The lid closes a precursor vessel and carries two hand valves. Origin: lid axis, on its top face.
- Joint below: CF40 to ISO 3669, 69.9 mm across and 12.7 mm thick, copper gasket, six 1/4-28 bolts on a 58.7 mm circle. Bolt heads are on top: 9.5 mm collar, 7.2 mm high with the washer. Washers are 12.7 mm across.
- Two 316L valve bosses, 9.5 mm across with a 0.5 mm root radius, at +10.3 and -10.3 mm on one diameter. Each stands on a 13 mm foot and reaches 13.5 mm down. They must be joined gas-tight from below.
- Along that diameter each valve's barrel, 14.3 mm across, runs outwards over the lid with its axis at 11.6 mm height. The valve blocks cover 10.3 mm to either side of the diameter.
- With the valves fitted, the user must see which is the inlet.
- Helium must reach the gasket for leak checks.
- Yearly need: 200.

The lid is a CF40 blank turned from 304L bar, which welds well to the 316L bosses. Two 9.6 mm holes take the bosses with 0.05 mm of play all round. Inside the 1.2 mm recess the lid is 11.5 mm thick, so the boss tips stand 2 mm proud and give the torch an edge to weld. The holes open to 10.8 mm at the top to clear the root radius, so the feet sit flat.

A barrel's underside is only 4.5 mm above the lid and a bolt head is 7.2 mm high, so no bolt may lie on the valves' diameter. I turn the pattern so that two bolts straddle it, each 14.7 mm to the side. Their collars then clear the barrel by 2.8 mm. The two leak-check grooves lie on that diameter, midway between bolts.

An arrow 0.3 mm deep is engraved 16 mm to one side, between the valve blocks and a washer, pointing from inlet to outlet.

The part in build123d (millimetres):

```python
"""Lid."""

from math import cos, radians, sin, tan
from build123d import *

FLANGE_D, FLANGE_T, FLANGE_EDGE = 69.9, 12.7, 0.4
BOLTS, BOLT_CIRCLE, BOLT_HOLE, BOLT_HOLE_MOUTH = 6, 58.7, 6.7, 7.2
RECESS_D, RECESS_DEPTH = 48.3, 1.2
KNIFE_D, KNIFE_DEPTH, KNIFE_ANGLE, KNIFE_BACK_ANGLE = 41.9, 0.65, 20, 30
KNIFE_ROOT_R = 0.75  # at the wall, clear of the gasket
FLOOR_D = KNIFE_D - 2 * (RECESS_DEPTH - KNIFE_DEPTH) * tan(radians(KNIFE_BACK_ANGLE))
WALL_DEPTH = KNIFE_DEPTH + (RECESS_D - KNIFE_D) / 2 * tan(radians(KNIFE_ANGLE))
LEAK_W, LEAK_DEPTH = 1.5, 1.2
RIM_GROOVE_R, RIM_GROOVE_DEPTH = 0.5, 0.3
PORT_AT = 10.3
BOSS_HOLE_D, BOSS_HOLE_MOUTH = 9.6, 10.8
ARROW_X, ARROW_LEN, ARROW_BARB, ARROW_ANGLE = 16, 16, 5, 30  # engraved in the lid's top, from inlet to outlet
ARROW_W, ARROW_DEPTH = 1.5, 0.3
ARROW_TIP = (ARROW_X, -ARROW_LEN / 2)
ARROW_TAILS = [(ARROW_X + length * sin(radians(angle)), length * cos(radians(angle)) - ARROW_LEN / 2)
               for length, angle in ((ARROW_LEN, 0), (ARROW_BARB, ARROW_ANGLE), (ARROW_BARB, -ARROW_ANGLE))]


def corners(sketch, radius):
    """The corners of a half section that lie at this radius, lowest first."""
    return sketch.vertices().filter_by(lambda v: abs(v.X - radius) < 1e-6).sort_by(Axis.Y)


def cf40_blank():
    """CF40 flange, ISO 3669, with its sealing face on z = 0, looking up."""
    with BuildPart() as flange:
        with BuildSketch(Plane.XZ) as section:
            Polygon((0, -FLANGE_T), (FLANGE_D / 2, -FLANGE_T), (FLANGE_D / 2, 0), (RECESS_D / 2, 0),
                    (RECESS_D / 2, -WALL_DEPTH), (KNIFE_D / 2, -KNIFE_DEPTH),
                    (FLOOR_D / 2, -RECESS_DEPTH), (0, -RECESS_DEPTH), align=None)
            chamfer(corners(section, FLANGE_D / 2), FLANGE_EDGE)
            fillet(corners(section, RECESS_D / 2)[0], KNIFE_ROOT_R)
            with Locations((FLANGE_D / 2 + RIM_GROOVE_R - RIM_GROOVE_DEPTH, -FLANGE_T / 2)):
                Circle(RIM_GROOVE_R, mode=Mode.SUBTRACT)
        revolve(axis=Axis.Z)
        with PolarLocations(BOLT_CIRCLE / 2, BOLTS):
            CounterSinkHole(BOLT_HOLE / 2, BOLT_HOLE_MOUTH / 2, counter_sink_angle=90)
        with BuildSketch():  # two leak-check grooves
            Rectangle(LEAK_W, FLANGE_D + LEAK_W)
            Circle(RECESS_D / 2 - LEAK_W / 2, mode=Mode.SUBTRACT)
        extrude(amount=-LEAK_DEPTH, mode=Mode.SUBTRACT)
    return flange.part


with BuildPart() as lid:
    add(cf40_blank())
    with Locations(*[Location((0, y, -FLANGE_T), (180, 0, 0)) for y in (PORT_AT, -PORT_AT)]):
        CounterSinkHole(BOSS_HOLE_D / 2, BOSS_HOLE_MOUTH / 2, counter_sink_angle=90)
    with BuildSketch(Plane.XY.offset(-FLANGE_T)):
        for tail in ARROW_TAILS:
            SlotCenterPoint((Vector(ARROW_TIP) + Vector(tail)) / 2, tail, ARROW_W)
    extrude(amount=ARROW_DEPTH, mode=Mode.SUBTRACT)

result = lid.part
```
